Each side frame of a tracked base is a box whose 8 mm inner wall hangs on M16 bolts from the centre frame; this part gives them their threads and leads their load into the bulkheads at x -170 and 355 and the end plate at x 718. Sizes are in mm, x from mid-length toward the rear and z from the ground. The bolts are at z 232, x -985, -895, -660, -440, -220, -110, 0, 160, 310, 425, 590 and 666, and at z 300, x -110, -20, 180 and 510; 16 mm dowels at z 232, x -780 and 490, pass the wall by 10. The lower row pulls 107 kN in all. Hoses cross in a 56 × 108 slot centred at x 634, z 316. The frame starts at x -1075; a slide block needs a track at z 251.5 there, and its yoke's screw heads come back to x -719. A spring leaves 29 beside the wall. The mills take 1.5 m; 200 a year.

I cut one long S355 plate, so that the bolts share their load along the whole wall instead of pulling on separate nuts. It is 20 mm thick: that gives an M16 thread more than one diameter and leaves 9 mm to the spring. About 9 kN comes on each lower bolt.

The plate runs from z 215 to 350, which takes in both rows. Ahead of x -700 it narrows to a tongue whose top edge, at z 251.5, is the slide block's track, so no separate rail is needed there. The slope up to full height starts behind the yoke's last position. The hose slot breaks out through the top edge and becomes an open notch.

At 1,793 mm it is too long for the mill. It is laser-cut and welded in, then drilled and tapped through the wall, so that welding cannot shift the threads. The dowel holes are 16.25 mm, an easy fit.

The part in build123d (millimetres):

```python
"""Doubler. It spreads the frame bolts' load over the wall and into the bulkheads; its tongue is the lower inner rail of the idler's slide.
It is drawn lying flat: y is the height above the ground, and z the thickness."""

from build123d import *

IDLER_Z = 303
FRAME_FRONT = -1075
FRAME_REAR = 718
DOUBLER_T, DOUBLER_FRONT, DOUBLER_TOP = 20, -700, 350  # inside the inner wall, tapped for the frame bolts
SLIDE_H = 100
SLIDE_PLAY = 3
UNION_Z = 316
WALL_SLOT = (56, 108, 12)
WALL_SLOT_X = 634
FLANGE_BOTTOM = 215
RAIL_H = 100
RAIL_TOP = 350
RAIL_Z = RAIL_TOP - RAIL_H / 2
FRAME_BOLT = 16
FRAME_BOLT_Z = 232
DOWEL_D = 16
DOWEL_PLAY = 0.25
FRAME_BOLTS = [(x, FRAME_BOLT_Z) for x in (-985, -895, -660, -440, -220, -110, 0, 160, 310, 425, 590, 666)]  # under the centre frame's rail tube, where the track's load pulls
RAIL_BOLTS = [(x, RAIL_Z) for x in (-110, -20, 180, 510)]  # through the centre frame's rail tube, against the side loads of a turn
DOWELS = [(x, FRAME_BOLT_Z) for x in (-780, 490)]


def plate(outline, thickness, holes=(), radius=0):
    """A flat piece on z = 0. holes: (x, y, diameter)."""
    with BuildPart() as part:
        with BuildSketch() as sketch:
            Polygon(*outline, align=None)
            if radius:
                fillet(sketch.vertices(), radius)
            for x, y, d in holes:
                with Locations((x, y)):
                    Circle(d / 2, mode=Mode.SUBTRACT)
        extrude(sketch.sketch, amount=thickness, dir=(0, 0, 1))
    return part.part


def with_hose_slot(blank, centre, slot, thickness):
    with BuildPart() as part:
        add(blank)
        with BuildSketch():
            with Locations(centre):
                RectangleRounded(*slot)
        extrude(amount=thickness, mode=Mode.SUBTRACT)
    return part.part


def frame_holes(bolt_d, dowel_d):
    return [(x, z, bolt_d) for x, z in FRAME_BOLTS + RAIL_BOLTS] + [(x, z, dowel_d) for x, z in DOWELS]


rail = IDLER_Z - (SLIDE_H + SLIDE_PLAY) / 2
outline = [(FRAME_FRONT, FLANGE_BOTTOM), (FRAME_REAR, FLANGE_BOTTOM), (FRAME_REAR, DOUBLER_TOP), (DOUBLER_FRONT + 80, DOUBLER_TOP), (DOUBLER_FRONT, rail), (FRAME_FRONT, rail)]

result = with_hose_slot(plate(outline, DOUBLER_T, frame_holes(FRAME_BOLT, DOWEL_D + DOWEL_PLAY)), (WALL_SLOT_X, UNION_Z), WALL_SLOT, DOUBLER_T)
```
